Three motor leads, each 1.3 mm thick, lie on top of every quadcopter arm and need protection from grass and crashes. Design the cover: four per craft, 4,000 a year.

Measure inward from the motor axis, and up from the arm's underside. The arm is 9.2 wide and 3 thick, with a round notch of 2 radius, 0.6 deep, in each edge at 20. The motor's bell ends at 11.3. Frame plates grip the arm from 52.3 below and from 53.3 above; the upper one's top is at 5, with a nut up to 6 at 57. Beyond 45 the leads need room to bow upward, as slack for soldering.

The propeller sits at 15.5 and sweeps out to 44.5. The cover goes on from above after the leads are soldered and comes off only for repairs. It carries propeller wash and handling, and on one arm a cable tie.

Snaps, thin walls and 4,000 pieces a year call for injection moulding. Polycarbonate is tough enough for crashes and for bending at the snaps.

The cover is a channel 11.5 mm wide and 6.8 mm high with 1 mm walls, running from 13.7 to about 51 mm, between bell and plates. Ledges rest on the arm and leave 2.8 mm of height for the leads. Four barbs reach 0.4 mm under the arm. To pass it, a wall bends 0.4 mm over about 6 mm, a strain near 1.7%. Their 30 degree lead-in lets them be pushed on by hand. Two ribs enter the notches and stop the cover from sliding.

A hollow fin rises inward to 16.4 mm and gives the leads their slack. At the propeller's tip circle it is only 13.4 mm high, 2.1 mm below the propeller's seat. Its end passes over the plate and its nut.

Walls have 0.6 degrees of draft. The barbs' flat tops stand 0.5 mm in the way of a core drawn downward, so the mould needs a slide at each open end of the channel to form the space above them. A collar stiffens the motor end, where the snap strain rises to about 3%.

CAD program (build123d, mm):

```python
"""Wire cover."""

import functools
from math import radians, tan
from build123d import *

ARM_T, ARM_W = 3, 9.2
NOTCH_AT, NOTCH_R, NOTCH_DEEP = -20, 2, 0.6  # for the cover's keys, near the motor, where the arm is bent least
NOTCHES = [(NOTCH_AT, side * (ARM_W / 2 + NOTCH_R - NOTCH_DEEP)) for side in (-1, 1)]
SHUT_OFF = 4  # lean from the pull of the edges along which cavity and core shut on each other
COVER_WALL, COVER_PLAY, COVER_H, COVER_BEVEL, COVER_DRAFT = 1, 0.1, 6.8, 0.9, 0.6
COVER_START, COVER_END = -13.7, -51
COVER_INSIDE = ARM_W / 2 + COVER_PLAY + ARM_T * tan(radians(COVER_DRAFT))
COLLAR_L, COLLAR_OUT = 1.4, 0.75
BARB, BARB_L, BARB_PLAY, BARB_LAND, BARB_LEAD = 0.4, 3, 0.15, 0.15, 30
BARB_UNDER = BARB_PLAY + BARB_LAND + (COVER_INSIDE - ARM_W / 2 + BARB) / tan(radians(BARB_LEAD))
FIN_START, FIN_END, FIN_HEEL, FIN_TOP, FIN_FOOT, FIN_RIDGE_W, FIN_FLANK = -15.5, -57.8, -56, 16.4, 7.2, 2, 17
LEDGES, LEDGE_T, LEDGE_DEEP = (NOTCH_AT, -33, -45), 1, 1
KEY_Z, KEY_LEAD = 0.5, 0.4
X_SIDES = (-1, 1)
FROM_BASE = (Align.CENTER, Align.CENTER, Align.MIN)


def both_sides(half):
    return half + [(-x, y, r) for x, y, r in reversed(half)]


def rounded(corners):
    """A sketch through corners (x, y, radius)."""
    with BuildSketch(mode=Mode.PRIVATE) as outline:
        Polygon(*[(x, y) for x, y, _ in corners], align=None)
        for x, y, r in corners:
            if r:
                fillet(outline.vertices().sort_by_distance((x, y, 0))[0], r)
    return outline.sketch


def facet(a, b, c):
    """The plane through three corners, facing up."""
    normal = (Vector(b) - Vector(a)).cross(Vector(c) - Vector(a))
    return Plane(a, z_dir=normal if normal.Z > 0 else -normal)


def gem(facets, size=(60, 160, 70), at=(0, -5, 15)):
    """What is left of a block behind all the facets, each given with its inset."""
    with BuildPart(mode=Mode.PRIVATE) as stone:
        with Locations(at):
            Box(*size)
        for plane, inset in facets:
            split(bisect_by=plane.offset(-inset), keep=Keep.BOTTOM)
    return stone.part


COVER_LEAN, END_LEAN = tan(radians(COVER_DRAFT)), tan(radians(SHUT_OFF))
COVER_EAVE = COVER_END + (COVER_H - COVER_WALL) * COVER_LEAN
COVER_FOOT = COVER_EAVE + (COVER_H - COVER_WALL) * END_LEAN  # under the roof, the walls' inner ends lean back toward the motor
FIN_RAKE = (FIN_HEEL - FIN_END) / (FIN_TOP - FIN_FOOT)
COVER_HEM = [(FIN_END - FIN_RAKE, FIN_TOP + 1), (FIN_HEEL, FIN_FOOT), (COVER_EAVE, COVER_H - COVER_WALL), (COVER_FOOT, 0)]  # the fin's end and the lower edge


def fin_body(inset, top):
    ridge = [Vector(FIN_START, FIN_RIDGE_W / 2, COVER_H), Vector(FIN_END, FIN_RIDGE_W / 2, FIN_TOP)]
    flank = facet(*ridge, ridge[0] + Vector(0, tan(radians(FIN_FLANK)), -1))
    other = Plane((FIN_START, -FIN_RIDGE_W / 2, COVER_H), z_dir=(flank.z_dir.X, -flank.z_dir.Y, flank.z_dir.Z))
    crest = facet(*ridge, ridge[0] + Vector(0, 1, 0))
    floor = Plane((0, 0, COVER_H - COVER_WALL - inset), z_dir=(0, 0, -1))
    return gem([(flank, inset), (other, inset), (crest, top), (floor, 0)], (80, 20, 30), (FIN_START - 40, 0, 10))


@functools.cache
def cover_room():
    """The channel for arm and leads, and the hollow of the fin, open below and at both ends."""
    under = 2 * COLLAR_OUT
    with BuildPart(mode=Mode.PRIVATE) as room:
        with BuildSketch(Plane.YZ.offset(COVER_START + 2)):
            add(rounded(both_sides([(COVER_INSIDE + under * COVER_LEAN, -under, 0), (COVER_INSIDE - (COVER_H - COVER_WALL) * COVER_LEAN, COVER_H - COVER_WALL, 0.6)])))
        extrude(amount=FIN_END - COVER_START - 6)
        add(fin_body(COVER_WALL, 2.1))
    return room.part


def cover_keys():
    """Two ribs that enter the arm's notches and keep the cover from sliding."""
    r, top = NOTCH_R - COVER_PLAY, COVER_H - COVER_WALL
    with BuildSketch(Plane.XZ, mode=Mode.PRIVATE) as section:
        Polygon((0, KEY_Z), (r - KEY_LEAD, KEY_Z), (r, KEY_Z + 2 * KEY_LEAD), (r + top * COVER_LEAN, top), (0, top), align=None)
    with BuildPart(mode=Mode.PRIVATE) as keys:
        key = revolve(section.sketch, Axis.Z, mode=Mode.PRIVATE)
        with Locations(*NOTCHES):
            add(key)
        Box(2 * abs(COVER_END), 2 * COVER_INSIDE + COVER_WALL, COVER_H, align=FROM_BASE, mode=Mode.INTERSECT)
    return keys.part


half = COVER_INSIDE + COVER_WALL
with BuildPart() as cover:
    with BuildSketch(Plane.YZ.offset(COVER_START - COLLAR_L / 2)) as section:
        Trapezoid(2 * half, COVER_H, 90 - COVER_DRAFT, align=(Align.CENTER, Align.MIN))
        chamfer(section.vertices().group_by(Axis.Y)[-1], COVER_BEVEL)
    extrude(amount=COVER_END - COVER_START)
    split(bisect_by=Plane((COVER_END, 0, 0), z_dir=(-1, 0, COVER_LEAN)), keep=Keep.BOTTOM)
    split(bisect_by=Plane((COVER_FOOT, 0, 0), z_dir=(-1, 0, -END_LEAN)), keep=Keep.BOTTOM)
    with BuildSketch(Plane.XZ, mode=Mode.PRIVATE) as side:
        Polygon(*COVER_HEM[:3], (FIN_START, COVER_H - COVER_WALL), (FIN_START, FIN_TOP + 1), align=None)
    add(fin_body(0, 0) & extrude(side.sketch, amount=half, both=True, mode=Mode.PRIVATE))
    with BuildPart() as collar:
        with BuildSketch(Plane.XY.offset(-COLLAR_OUT)):
            with Locations((COVER_START - COLLAR_L / 2, 0)):
                Rectangle(COLLAR_L, 2 * (half + COLLAR_OUT))
        extrude(amount=COVER_H + 2 * COLLAR_OUT, taper=COVER_DRAFT)
        fillet(collar.edges().filter_by(Axis.X).group_by(Axis.Z)[-1], 2 * COLLAR_OUT)
    add(cover_room(), mode=Mode.SUBTRACT)
    with BuildSketch(Plane.XY.offset(COVER_H - COVER_WALL)):  # ledges that rest on the arm
        with Locations(*[(x, side * (COVER_INSIDE - LEDGE_DEEP / 3)) for x in LEDGES for side in X_SIDES]):
            Rectangle(LEDGE_T, 4 * LEDGE_DEEP / 3)
    extrude(amount=ARM_T + COVER_WALL - COVER_H, taper=COVER_DRAFT)
    add(cover_keys())
    for start, length in ((COVER_START - COLLAR_L + 0.1, COLLAR_L - 0.2), (COVER_FOOT, BARB_L)):  # barbs that snap under the arm, at both ends
        with BuildSketch(Plane.YZ.offset(start)):
            Polygon((half - 0.05, 0), (COVER_INSIDE, 0), (COVER_INSIDE, -BARB_PLAY), (ARM_W / 2 - BARB, -BARB_PLAY), (ARM_W / 2 - BARB, -BARB_PLAY - BARB_LAND),
                    (COVER_INSIDE, -BARB_UNDER), (half - 0.1, -BARB_UNDER), align=None)
            mirror(about=Plane.YZ)
        extrude(amount=length)

result = cover.part
```
